A rover's battery has six 18650 cells, two across and three high at 20 mm pitch. Bare steel strips are welded to both ends of the pack, and loose wires and a circuit board lie close by. We need an insulator over the strips at each end, 400 a year.

Datum: the middle of the pack's end face. The strips cover 28 mm across and 48 mm up, and stand 0.2 mm high. Two leads leave their right-hand edge, 14 mm from the middle: a 1.8 mm power lead 20 mm below the middle, and a 0.8 mm sensing lead 12 mm above it. Seen from outside, the other end has the same pattern turned half round.

The case leaves 42 x 67 mm around the pack's end, less a slanting wall on the left of this end, which stands 19.8 mm from the middle at 0.7 mm out from the cells. The nearest board edge is 2 mm beyond the cells. The pack gives 11.1 V and up to 8 A, and it shakes with the rover.

At 11.1 V almost any dry sheet insulates, so what matters is that it resists chafing and stays put in 2 mm of room. I use self-adhesive fish paper 0.5 mm thick, which sticks straight onto the strips and needs no fasteners.

The sheet is 38 x 58 mm, so it overlaps the strips by 5 mm on every side and still clears the case, by 0.8 mm at the slanting wall. The corners are rounded to 4 mm, so that they don't lift easily.

Two notches, 4 mm wide, come in from the right-hand edge at the heights of the leads. They end 12 mm from the middle, 2 mm inside the strips' edge, so the paper lies flat round the joints. One outline serves both ends. It is laser cut, which needs no die.

On their own, the notches would leave the joints bare, with up to 2 mm of live strip at each. They lie ahead of the pack's fuse and protection board, so a short there isn't held to 8 A. I therefore cover each joint with a patch of adhesive glass-cloth electrical tape, two to a sheet, before the pack goes into its case. The patch is 12 mm along the lead and 16 mm across it, flush with the sheet's edge, so it grips about 5 mm of paper behind the notch and on both sides of it.

The part in build123d (millimetres):

```python
"""End cover. Self-adhesive fish paper over the strips, notched where the leads leave them. Glass-cloth tape covers the notches."""

from build123d import *

CELL_PITCH = 20
END_COVER = (38, 58)
END_COVER_T = 0.5
TAG_X, POWER_TAG, BALANCE_TAG = 14, CELL_PITCH, 12  # where the leads leave the strips

with BuildPart() as cover:
    with BuildSketch():
        RectangleRounded(*END_COVER, 4)
        with Locations((END_COVER[0] / 2, -POWER_TAG), (END_COVER[0] / 2, BALANCE_TAG)):
            SlotCenterToCenter(END_COVER[0] - 2 * TAG_X, 4, mode=Mode.SUBTRACT)
    extrude(amount=END_COVER_T)

result = cover.part
```
